All lines of a robot enter through the rear of its base, at a window 320 mm wide and 200 high. From the window's centre, the base has M6 threads at (0 and ±150, ±114) and (±172, 0). The closing piece carries two upright size 24B connectors (35 x 112 mm opening, four M4 on 32 x 130), a holder for an AA cell (22 mm body, two M4 36 mm apart), a 110 x 80 mm circuit board on four M4 pillars at 100 x 70, an air and a grease union with M16 threads, and an M6 earth stud. The cell must be changeable from outside, and the board belongs inside. Dusty halls, plugs pulled by hand; 300 a year.

Everything on this piece is a hole in one plane, so it is a flat laser-cut plate: S235, 4 mm thick, 362 x 248 mm. It overlaps the window by 21 mm at the sides and 24 mm above and below, enough for the eight M6 screws.

The arrangement keeps heavy plugs away from electronics. Both connectors stand side by side on the left, 65 mm apart, which leaves a 30 mm web between their openings. The board takes the upper right, and the air and grease unions lie below it, so a leak can't drip on it. The cell holder sits between connectors and board, where its lead is short, and the earth stud below it.

The edges are brushed, as the plate is too large for the tumbler. It is painted, but the earth point and the seats of the board's pillars stay bare, for contact.

CAD program (CadQuery, mm):

```python
"""Connector plate."""

import cadquery as cq

CLEARANCE = {4: 4.5, 6: 6.6}
WINDOW_CORNER = 2


def corners(size, centre=(0, 0)):
    return [(centre[0] + i * size[0] / 2, centre[1] + j * size[1] / 2) for i, j in ((1, 1), (-1, 1), (-1, -1), (1, -1))]


PANEL_SCREWS = [(u, v) for v in (114, -114) for u in (-150, 0, 150)] + [(-172, 0), (172, 0)]

SOCKET_AT = (-115, -50)
SOCKET_SCREWS = (32, 130)
SOCKET_WINDOW = (35, 112)
BOARD_SCREWS = (100, 70)
BOARD_AT = (90, 45)
AIR_INLET, GREASE_OUTLET, EARTH_STUD, PANEL_T = (70, -55), (125, -55), (0, -75), 4
CELL_AT = (0, 55)
CELL_HOLDER_D = 22
CELL_SCREWS = [(CELL_AT[0], CELL_AT[1] + side * 18) for side in (1, -1)]

socket_screws = [p for u in SOCKET_AT for p in corners(SOCKET_SCREWS, (u, 0))]

windows = (
    cq.Workplane("XY")
    .pushPoints([(u, 0) for u in SOCKET_AT])
    .rect(*SOCKET_WINDOW)
    .extrude(PANEL_T)
    .edges("|Z")
    .fillet(WINDOW_CORNER)
)

result = (
    cq.Workplane("XY")
    .box(362, 248, PANEL_T, centered=(True, True, False))
    .edges("|Z")
    .fillet(10)
    .cut(windows)
    .faces(">Z")
    .workplane(origin=(0, 0, PANEL_T))
    .pushPoints(PANEL_SCREWS + [EARTH_STUD])
    .hole(CLEARANCE[6])
    .pushPoints([AIR_INLET, GREASE_OUTLET])
    .hole(16.2)
    .pushPoints([CELL_AT])
    .hole(CELL_HOLDER_D + 0.5)
    .pushPoints(corners(BOARD_SCREWS, BOARD_AT) + CELL_SCREWS + socket_screws)
    .hole(CLEARANCE[4])
)
```
